- A rubber track has drive lugs 32 mm wide on its inner face. When a stair nose pushes the belt up between two road wheels, this part must carry the lugs and let them slide.
- It fixes to the flat underside of an aluminium beam 36 mm thick, which has M5 threads 14 mm deep, 50 mm either side of the middle.
- On flat ground the lug tips pass 12 mm below the beam and must not touch.
- The next one sits 190 mm along the beam.
- Worst load: half of a 312 kg robot on one nose, 1.5 kN, with lugs passing at up to 1 m/s in either direction.
- Grit, mud and water; no grease.
- It wears, and is replaced from below.
- 300 a year.

Low friction against rubber without grease points to acetal. At 300 a year it is milled from plate, without a mould.

- It is 10 mm thick, so the lugs clear it by 2 mm on flat ground and touch only when something lifts the belt.
- At a friction of about 0.25, 1.5 kN costs the drive some 380 N.
- The length of 186 mm leaves 4 mm to the next slider, so lugs find almost no gap to drop into.
- Both ends rise 5 mm over 16 mm, with a 30 mm radius into the flat. A lug rides on from either side without meeting an edge.
- It is as wide as the beam, 36 mm, and so covers the whole 32 mm lug.
- The screw holes are sunk 6 mm. A button head 2.75 mm high then lies over 3 mm behind the running face, which is the wear allowance, and 4 mm of acetal stays under the head.

The model, in CadQuery:

```python
"""Track slider. Hangs under the beam from y = 0."""

import cadquery as cq

BEAM_T = 36
SLIDER_L, SLIDER_T, SLIDER_SEAT, SLIDER_SCREWS = 186, 10, 4, (-50, 50)  # one between each two wheels, 2 over the lugs
CLEARANCE = {3: 3.4, 4: 4.5, 5: 5.5, 6: 6.6, 8: 9, 10: 11, 12: 13}

half, ramp = SLIDER_L / 2, (16, 5)
slider = (
    cq.Workplane("XY")
    .polyline([
        (-half, 0),
        (-half, ramp[1] - SLIDER_T),
        (ramp[0] - half, -SLIDER_T),
        (half - ramp[0], -SLIDER_T),
        (half, ramp[1] - SLIDER_T),
        (half, 0),
    ])
    .close()
    .extrude(BEAM_T / 2, both=True)
    .edges("|Z").edges("<Y").fillet(30)
)

mouths = [(x, 0) for x in SLIDER_SCREWS]
slider = (
    slider.copyWorkplane(cq.Workplane("XZ", origin=(0, -SLIDER_T, 0)))
    .pushPoints(mouths)
    .cboreHole(CLEARANCE[5], 11, SLIDER_T - SLIDER_SEAT)
)

result = slider
```
